The rotating shell of a quadcopter's motor needs an end piece that joins propeller, shaft, steel ring and magnets, and lets cooling air through to the windings. Measured up from the motor's mounting face, the propeller sits at 17 mm, a 7 mm collar on the shaft bears from below at 13.6 mm under a 5.53 mm press seat, the ring (28.8 mm bore, 31.2 mm outside) ends at 11.8 mm, and 14 magnets of 20 degrees each stand evenly inside it with their tops at 10.8 mm. Fixed coils reach up to 12.2 mm, out to 11.8 mm radius; it turns at up to 35,700 rpm unloaded at 14.8 V, and carries 11 N of lift and 0.13 N m, and 1,600 are needed a year.

At this speed everything must run true, so the hub bore, spigot and rim are turned from 7075 aluminium, and the windows are milled.

The hub is 10 mm across with a 5.5 mm bore, a 0.03 mm press on the shaft. The nut clamps propeller and hub against the shaft's collar, so it cannot pull the shaft out. A 28.83 mm spigot, 1 mm long, presses into the ring, and its lower face stops the magnets at the right height.

Under the spigot stand 14 small teeth, which space the magnets with 0.03 mm of play a side, so no assembly jig is needed.

Five V-shaped pairs of spokes join hub and rim. Each spoke is only 1.3 mm wide, to leave room for air, and the slanted pairs carry the torque mostly as push and pull. They deepen from 1.1 mm at the rim to 2 mm at the hub, and their sloping underside clears the coils by 0.4 mm.

The part in CadQuery (millimetres):

```python
"""Bell cap."""

import math
import cadquery as cq

LEAD_IN = 0.3
BELL_D = 31.2
RING_TOP = 11.8
RING_WALL = 1.2  # carries the magnets' flux below the steel's knee
RING_BORE = BELL_D - 2 * RING_WALL
MAGNETS = 14
MAGNET_ARC = 20
SPIGOT_BORE, SPIGOT_H, PRESS = 27.2, 1, 0.03
COMB_H, COMB_D, COMB_PLAY = 1.2, RING_BORE - 0.2, 0.03  # teeth under the spigot space the magnets, with this play a side
RIM_BORE, RIM_TOP, RIM_BEVEL, RIM_UNDER = 27.6, 13.5, 1.1, 12.4
HUB_D, HUB_Z, HUB_BORE, SPOKE_TOP, SEAT_Z = 10, 13.6, 5.5, 15.6, 17
VEES, VEE_ROOT, VEE_SPREAD, SPOKE_W, SPOKE_FILLET, WINDOW_LAND = 5, 5.6, 36, 1.3, 0.8, 0.2


def revolved(profile, angle=360):
    """A piece turned about z, from (diameter, z) corners."""
    return (
        cq.Workplane("XZ")
        .polyline([(d / 2, z) for d, z in profile])
        .close()
        .revolve(angle, (0, 0), (0, 1))
    )


def bell_windows():
    """The openings between five V-shaped pairs of spokes."""
    windows = (
        cq.Workplane("XY")
        .circle(RIM_BORE / 2 - WINDOW_LAND - SPOKE_FILLET)
        .circle(HUB_D / 2 + WINDOW_LAND + SPOKE_FILLET)
        .extrude(SEAT_Z)
    )
    for spread in (VEE_SPREAD, -VEE_SPREAD):
        spoke = (
            cq.Workplane("XY")
            .box(BELL_D / 2, SPOKE_W + 2 * SPOKE_FILLET, SEAT_Z, centered=(False, True, False))
            .translate((-SPOKE_W, 0, 0))
            .rotate((0, 0, 0), (0, 0, 1), spread)
            .val()
        )
        spokes = (
            cq.Workplane("XY")
            .polarArray(VEE_ROOT, 0, 360, VEES)
            .eachpoint(lambda loc: spoke.moved(loc))
        )
        windows = windows.cut(spokes)
    return (
        windows.faces("<Z")
        .wires()
        .toPending()
        .offset2D(SPOKE_FILLET)
        .extrude(SEAT_Z, combine=False)
    )


def comb_gap():
    """Half the angle between two teeth of the comb."""
    return MAGNET_ARC / 2 + math.degrees(COMB_PLAY / (SPIGOT_BORE / 2))


spigot_d, spigot_z = RING_BORE + PRESS, RING_TOP - SPIGOT_H
tooth = revolved(
    [(SPIGOT_BORE, spigot_z - COMB_H), (COMB_D, spigot_z - COMB_H), (COMB_D, spigot_z), (SPIGOT_BORE, spigot_z)],
    360 / MAGNETS - 2 * comb_gap(),
).val()
teeth = (
    cq.Workplane("XY")
    .polarArray(0, MAGNET_ARC / 2 + comb_gap(), 360, MAGNETS)
    .eachpoint(lambda loc: tooth.moved(loc))
)
cap = revolved([
    (HUB_BORE + 2 * LEAD_IN, HUB_Z), (HUB_D, HUB_Z), (SPIGOT_BORE, RIM_UNDER), (SPIGOT_BORE, spigot_z),
    (COMB_D, spigot_z), (spigot_d, spigot_z + LEAD_IN), (spigot_d, RING_TOP), (BELL_D, RING_TOP),
    (BELL_D, RIM_TOP - RIM_BEVEL), (BELL_D - 2 * RIM_BEVEL, RIM_TOP), (RIM_BORE, RIM_TOP), (HUB_D, SPOKE_TOP),
    (HUB_D, SEAT_Z), (HUB_BORE, SEAT_Z), (HUB_BORE, HUB_Z + LEAD_IN),
])

result = cap.cut(bell_windows()).union(teeth)
```
